An ornamental dragonfly of two thin steel sheets hangs from this piece, which also lines the sheets up. Datum is the underside of the lower sheet, on the vertical hanging axis.

- Passes through two 1.6 mm holes on the axis: one in the flat lower sheet, 0 to 0.5 mm up, and one in a domed back whose outer face is 4.3 mm up. It is fixed in both.
- Above, a 3.2 mm chain bead sits astride it on the axis, in a saddle 1.6 mm wide, and is fixed there.
- Carries 0.3 N of weight and a 20 N tug.
- Must not let the dragonfly rock on its holes.
- Outdoors under a roof; 35,000 a year.

Holes and saddle all suit 1.5 mm wire with 0.1 mm for braze, so one length of S355 wire does the whole job, bent on a wire former.

The 8 mm stem goes through both sheets and stands 1 mm out below for its braze. Held at two heights, it can't rock.

Above the back the wire bends aside at 2 mm radius and runs round a ring of 4 mm radius centred on the stem's axis, so the bead pulls straight up. It then returns beside the stem, 0.1 mm clear, and ends on the dragonfly's back. Brazed to the stem, this leg closes the ring and gives the piece a second foot.

Even if one side of the ring took the whole tug, bending would be 20 × 4 / 0.331 = 242 MPa, below the 355 MPa yield. Closed, both sides share it.

The model, in CadQuery:

```python
"""Eyelet. The origin is the stem's lower end, 1 mm below the underside of the lower sheet."""

from math import acos, cos, sin
import cadquery as cq

WIRE = 1.5
RING_R = 4
SEAT = WIRE + 0.1  # every hole and saddle that the wire is brazed into
STEM, NECK_R, RETURN_LEG = 8, 2, 3.6  # the eyelet's wire comes back along its stem, is brazed to it, and stands on the dragonfly's back
NECK, RETURN = (acos((NECK_R + aside) / (NECK_R + RING_R)) for aside in (0, SEAT))

ring_z = STEM + (NECK_R + RING_R) * sin(NECK)
return_z = ring_z - (NECK_R + RING_R) * sin(RETURN)

# The centre line, in the XZ plane, from the origin upward
line = (
    cq.Workplane("XZ")
    .moveTo(0, 0)
    .lineTo(0, STEM)
    .tangentArcPoint((RING_R * cos(NECK), ring_z - RING_R * sin(NECK)), relative=False)
    .threePointArc((0, ring_z + RING_R), (-RING_R * cos(RETURN), ring_z - RING_R * sin(RETURN)))
    .tangentArcPoint((-SEAT, return_z), relative=False)
    .lineTo(-SEAT, return_z - RETURN_LEG)
    .wire()
)

result = cq.Workplane("XY").circle(WIRE / 2).sweep(line)
```
